The battery of a throwable robot must survive a 5 m fall and never touch metal. Two identical pieces enclose it, the second turned 180° about the pack's long axis. Design that piece.

- Pack: three round cells side by side in a sleeve, 56 mm wide, 18.8 mm high with fully rounded sides, 68 mm long. Its middle is the datum.
- Room for both pieces: 60.4 x 73.4 mm with 3.2 mm corners. A metal floor and a flat metal strap lie 11.4 mm below and above the datum. The strap is 48 mm wide, with a window 26 mm wide along its middle.
- The pack must not rattle.
- Leads leave the pack's top between 5 and 12 mm to one side of the middle, 22 mm toward one end.
- Landing: about 1,200 N from the pack downward, 1,100 N sideways.
- Yearly need: 400 pieces.

Holding without rattle, insulating and cushioning all point to one soft part, so it is moulded in EPDM. Being symmetrical in use, one mould serves both halves.

The shell is 60 x 73 mm outside, 0.2 mm clear of the room on each side. It leaves 2 mm of rubber under the cells and at the sides, and 2.5 mm at the ends. Each half stops 0.2 mm short of the pack's middle, so the halves never meet and keep the strap from clamping the pack.

Two beads, 3 mm wide and 0.3 mm high, run under the outer cells at 18.6 mm from the middle. Strap and floor squeeze them, which takes up the play; they lie outside the strap's window.

Sideways, 1,100 N over 68 x 18.8 mm is 0.9 MPa, which the rubber takes by yielding a little. An 8 x 10 mm slot through the back passes the leads.

CAD program (CadQuery, mm):

```python
"""Battery cradle. One of two like shells; the pack's middle lies on z = 0."""

import cadquery as cq

WALL = 30.2
POCKET_R = 3.2
NEST_FROM, NEST_TO = 13.1, 86.5  # the battery's room
PACK_W, PACK_H, PACK_L = 56, 18.8, 68
NEST_W = 2 * WALL
NEST_L = NEST_TO - NEST_FROM
CRADLE_T, CRADLE_PLAY, CRADLE_EDGE = 2, 0.2, 1  # two rubber shells wrap the pack, so that no metal touches it
BEAD_X, BEAD_W, BEAD_H = (PACK_W - PACK_H) / 2, 3, 0.3  # strap and floor squeeze these, over and under the outer cells
LEAD_SLOT, LEAD_SLOT_AT = (8, 10, 2), (8.5, 18)


def rounded_block(place, w, h, r, height):
    return cq.Workplane("XY", origin=place).rect(w, h).extrude(height).edges("|Z").fillet(r)


back = -PACK_H / 2 - CRADLE_T
beads = (
    cq.Workplane("XY", origin=(0, 0, back))
    .pushPoints([(-BEAD_X, 0), (BEAD_X, 0)])
    .rect(BEAD_W, PACK_L)
    .extrude(-BEAD_H)
)
pack = cq.Workplane("XZ").slot2D(PACK_W, PACK_H).extrude(PACK_L / 2, both=True)
lead_slot = rounded_block((-LEAD_SLOT_AT[0], LEAD_SLOT_AT[1], 0), *LEAD_SLOT, back)

shell = (
    rounded_block(
        (0, 0, back), NEST_W - 2 * CRADLE_PLAY, NEST_L - 2 * CRADLE_PLAY, POCKET_R, -back - CRADLE_PLAY
    )
    .faces("<Z")
    .edges()
    .chamfer(CRADLE_EDGE)
    .union(beads)
    .cut(pack)
    .cut(lead_slot)
)

result = shell
```
